- A 1.2 t tracked loader is tied down on its trailer by two points at the front. This part is one of them.
- It joins the flat front face of a steel cross beam, a hollow section 60 mm high with 8 mm walls and 16 mm corner radii.
- Datum: the middle of that face's height, at the eye's own centre line.
- To one side a pad stands 46 mm from the centre line; to the other a frame plate stands 53 mm away.
- It takes a 2 t shackle: pin 16 mm, 20 mm between the ears.
- Lashing force: 10 kN, forward and 30° down.
- Outdoors, knocked by stones.
- Needed: 80 a year.

The pull has two parts: 8.7 kN straight out of the beam, and 5 kN down. I lay the plate level across the middle of the beam's face, where the face is flat between its rounded corners.

The downward part bends the plate. The shackle may press on the eye's outer rim, 56 mm out, so the foot sees up to 5 kN × 56 mm = 280 N·m. A foot 76 mm long and 12 mm thick turns that into 154 MPa, and the outward pull adds 10. The section across the middle of the hole works harder: its two sides together leave 29 mm of steel, and 5 kN × 26 mm = 130 N·m puts 186 MPa into it, with 25 more from the outward pull. Those 211 MPa are about 60% of the yield strength of S355, so the plate holds, and 12 mm still enters the shackle's 20 mm gap.

The sides taper from the foot to a 26 mm radius round the hole. The hole is 26 mm, so the pin goes in freely and 13 mm of steel is left all round. The foot reaches 38 mm to each side, clear of both neighbours.

It is laser-cut and welded on, with no bend and no machining.

The model, in build123d:

```python
"""Lashing eye."""

import math
from build123d import *

SHACKLE_HOLE = 26
SHACKLE_R = 26
LUG_T = 12


def polar(at, length, angle):
    return (at[0] + length * math.cos(math.radians(angle)), at[1] + length * math.sin(math.radians(angle)))


def heading(a, b):
    return math.degrees(math.atan2(b[1] - a[1], b[0] - a[0]))


def tangents(discs):
    """Start, end and heading of the straight from each disc (x, y, r) to the next, anticlockwise."""
    runs = []
    for a, b in zip(discs, discs[1:] + discs[:1]):
        way = heading(a, b) + math.degrees(math.asin((a[2] - b[2]) / math.dist(a[:2], b[:2])))
        runs.append((polar(a, a[2], way - 90), polar(b, b[2], way - 90), way))
    return runs


def wrapped(*discs):
    """The outline drawn taut round discs (x, y, r), anticlockwise: a negative r is a hollow, none a corner."""
    discs = [(*disc, 0)[:3] for disc in discs]
    runs, edges = tangents(discs), []
    for disc, (_, arrives, way_in), (leaves, end, way_out) in zip(discs, runs[-1:] + runs, runs):
        if disc[2]:
            sweep = (way_out - way_in) % 360 if disc[2] > 0 else -((way_in - way_out) % 360)
            edges.append(Edge.make_three_point_arc(arrives, polar(disc, disc[2], way_in + sweep / 2 - 90), leaves))
        edges.append(Edge.make_line(leaves, end))
    return Face(Wire(edges))


with BuildPart() as eye:
    extrude(wrapped((0, -38), (0, 38), (-SHACKLE_R - 4, 0, SHACKLE_R)), LUG_T / 2, both=True)
    with Locations((-SHACKLE_R - 4, 0)):
        Hole(SHACKLE_HOLE / 2)

result = eye.part
```
